The gripper of a small robot arm has a flat palm that must be held square to the horn that rolls it. Two of these parts do that, one above the palm and one below. The datum is the centre of the horn's face; x runs forward, z square to the palm.

- An M3 stud stands forward from the horn at z = 10 mm. A 2.5 mm bracket already lies on the horn's face, under this part.
- The palm's outer face is at z = 3 mm. It takes two M3 screws at x = 13 mm, 6.5 mm to either side.
- On one side a turning pinion, 17.4 mm across, stands against the palm at x = 26.6 mm, 9 mm off centre. Stay clear of it.
- The gripper and its load bend the joint with 0.14 N m, shared as push and pull between two studs 20 mm apart.
- 2,000 a year.

The stud and the palm screws stand at right angles, which asks for a folded angle. I cut it by laser from 2 mm 5052 and fold it with a 2 mm inside radius, then anodise it.

The load is 0.14 / 0.020 = 7 N at the stud. It acts 6 mm from the middle of the foot's sheet, and across the 23 mm width it gives 42 / 15.3 = 2.7 MPa, so 2 mm is ample.

The foot ends at x = 17 mm with 4 mm corners, and passes the pinion with 1 mm to spare. The upright is rounded over the stud and ends at z = 14.5 mm, which leaves 2.8 mm of metal above the hole. That hole's lower edge is only 1.3 mm from the bend. Cut in the flat it would be pulled out of shape, so it is drilled after folding.

The model, in build123d:

```python
"""Palm flange."""

from build123d import *

SHEET = 2.5
CLAW_SHEET = 3
M3_CLEAR = 3.4
STUD_PCD = 20
FLANGE_T, FLANGE_W, FLANGE_TOP, FLANGE_FRONT, FLANGE_R = 2, 23, 14.5, 17, 4
FLANGE_SCREW_X, FLANGE_SCREW_PITCH = 13, 13
FLANGE_HOLES = [(FLANGE_SCREW_X, j * FLANGE_SCREW_PITCH / 2) for j in (1, -1)]


def bend_section(radius, thickness, turn):
    """A quarter ring about the origin, starting at the angle turn."""
    with BuildSketch() as quarter:
        Circle(radius + thickness)
        Circle(radius, mode=Mode.SUBTRACT)
        Rectangle(2 * (radius + thickness), 2 * (radius + thickness), rotation=turn, align=Align.MIN, mode=Mode.INTERSECT)
    return quarter.sketch


def flange_ear():
    """The round upright of a palm flange, from the end of its bend up."""
    start = CLAW_SHEET + 2 * FLANGE_T
    with BuildSketch() as ear:
        with BuildLine():
            ThreePointArc((FLANGE_W / 2, start), (0, FLANGE_TOP), (-FLANGE_W / 2, start))
            Line((-FLANGE_W / 2, start), (FLANGE_W / 2, start))
        make_face()
    return ear.sketch


def flange_foot():
    """The part of a palm flange that lies on the palm."""
    start = SHEET + 2 * FLANGE_T
    with BuildSketch() as foot:
        with Locations((start, 0)):
            Rectangle(FLANGE_FRONT - start, FLANGE_W, align=(Align.MIN, Align.CENTER))
        fillet(foot.vertices().group_by(Axis.X)[-1], FLANGE_R)
        with Locations(FLANGE_HOLES):
            Circle(M3_CLEAR / 2, mode=Mode.SUBTRACT)
    return foot.sketch


with BuildPart() as flange:
    with BuildSketch(Plane.XY.offset(CLAW_SHEET)):
        add(flange_foot())
    extrude(amount=FLANGE_T)
    with BuildSketch(Plane.XZ), Locations((SHEET + 2 * FLANGE_T, CLAW_SHEET + 2 * FLANGE_T)):
        add(bend_section(FLANGE_T, FLANGE_T, 180))
    extrude(amount=FLANGE_W / 2, both=True)
    with BuildSketch(Plane.YZ.offset(SHEET)):
        add(flange_ear())
        with Locations((0, STUD_PCD / 2)):
            Circle(M3_CLEAR / 2, mode=Mode.SUBTRACT)
    extrude(amount=FLANGE_T)

result = flange.part
```
